Two lithium cells on a small circuit board keep a robot's encoder counts. This part holds the board on the outside of a flat 3 mm cover, so the cells can be changed while that cover stays shut.

Datum: the board's centre, on the cover's outer face.

- Board 90 x 80 x 1.6 mm (x, y), with four 3.2 mm holes at (+-40, +-35) for 2.9 x 6.5 tapping screws. The cells in their holders stand up to 18 mm above it, toward the cover.
- The lead comes through the cover at (39, 0), in a grommet that stands 2.5 mm proud.
- Two M5 threads lie behind the cover, at (-24, +-102).
- The next cover fills the side beyond x = -60, and its edge stands 5 mm higher than this cover.
- Cleanroom: smooth outside, no loose parts.
- The load is the weight of board and cells, on a moving link.
- 150 a year.

At 150 a year a mould wouldn't earn its cost, and the load is small. I have the box printed from PA12 powder and painted.

It is a shallow tray, open toward the cover, 107 x 186 mm and 31 mm deep, with 3 mm walls. Its length nearly fills the distance between the two given screws, so the ears that take them stay short. They are 4 mm thick and lie flat on the cover, outside the walls, where a key reaches the screws without opening anything else.

Four bosses of 9 mm carry the board 8 mm above the box's own outer face. Their 2.2 mm holes are 6 mm deep for the tapping screws and leave 2 mm of material, so nothing breaks through outside. Between board and cover there remain 21.4 mm, enough for cells 18 mm high.

The tray's outer edges are rounded, so that they wipe clean. The ears run into the wall at their full width of 14 mm, as round inner ends would leave a notch 2 mm wide on each side, which holds dirt. Their outer edges are rounded by 1 mm. Along the next cover the tray leaves a groove 5 mm deep. If it were 3 mm wide, a cloth wouldn't reach into it, so the tray's wall there stands at x = -51. The groove is then 9 mm wide, and the board still clears the wall by 2 mm.

The model, in CadQuery:

```python
"""Battery box. The board's centre on the cover's outer face is at (1300, -19, -353) here, and z points toward the cover."""

import math
import cadquery as cq

SHEET = 3  # flat covers; all covers close on machined rims, with a film of sealant that isn't drawn
CLEAR = {4: 4.5, 5: 5.5, 6: 6.6, 8: 9, 10: 11, 12: 13.5, 16: 17.5}

LOWER_FRONT = -350
COVER_JOINT = 1240
BATTERY_EARS = [(1276, 83), (1276, -121)]  # the battery box is screwed on from outside, and the knee cover stays shut while the cells are changed
BATTERY_OUTLINE, BATTERY_TOP, BATTERY_WALL = (COVER_JOINT + 9, 1356, -112, 74, 9), -384, 3  # a cloth reaches between it and the next cover
BATTERY_EAR = 4
BATTERY_DRAFT = 2
BOARD_AT = (1300, -19)
BOARD_Z = BATTERY_TOP + 8

foot = LOWER_FRONT - SHEET
slope = math.tan(math.radians(BATTERY_DRAFT))


def outline(inset):
    x0, x1, y0, y1, r = BATTERY_OUTLINE
    return cq.Sketch().rect(x1 - x0 - 2 * inset, y1 - y0 - 2 * inset).vertices().fillet(r - inset)


def slab(z0, inset, low):
    """A cast body: the outline is true at the foot and drafted away from it; low rounds its lower rim."""
    x0, x1, y0, y1, _ = BATTERY_OUTLINE
    height = foot - z0
    return (
        cq.Workplane("XY", origin=((x0 + x1) / 2, (y0 + y1) / 2, z0))
        .placeSketch(outline(inset + height * slope), outline(inset).moved(cq.Location((0, 0, height))))
        .loft(ruled=True)
        .faces("<Z")
        .edges()
        .fillet(low)
    )


box = slab(BATTERY_TOP, 0, 7)

# they run into the wall at their full width, and the hollow trims their inner ends
narrowing = 2 * BATTERY_EAR * slope
ear = (
    cq.Workplane("XY", origin=(0, 0, foot - BATTERY_EAR))
    .slot2D(24 - narrowing, 14 - narrowing, 90)
    .workplane(offset=BATTERY_EAR)
    .slot2D(24, 14, 90)
    .loft(ruled=True)
    .faces("<Z")
    .edges()
    .fillet(1)
)
for x, y in BATTERY_EARS:
    box = box.union(ear.translate((x, y - math.copysign(5, y), 0)))

box = box.cut(slab(BATTERY_TOP + BATTERY_WALL, BATTERY_WALL, 4))

bosses = (
    cq.Workplane("XY", origin=(*BOARD_AT, BATTERY_TOP + 2))
    .rarray(80, 70, 2, 2)
    .circle(4.5)
    .extrude(BOARD_Z - BATTERY_TOP - 2)
)
box = box.union(bosses)

box = (
    box.copyWorkplane(cq.Workplane("XY", origin=(*BOARD_AT, BOARD_Z)))
    .rarray(80, 70, 2, 2)
    .hole(2.2, 6)
)
box = (
    box.copyWorkplane(cq.Workplane("XY", origin=(0, 0, foot)))
    .pushPoints(BATTERY_EARS)
    .hole(CLEAR[5], BATTERY_EAR + 1)
)

result = box
```
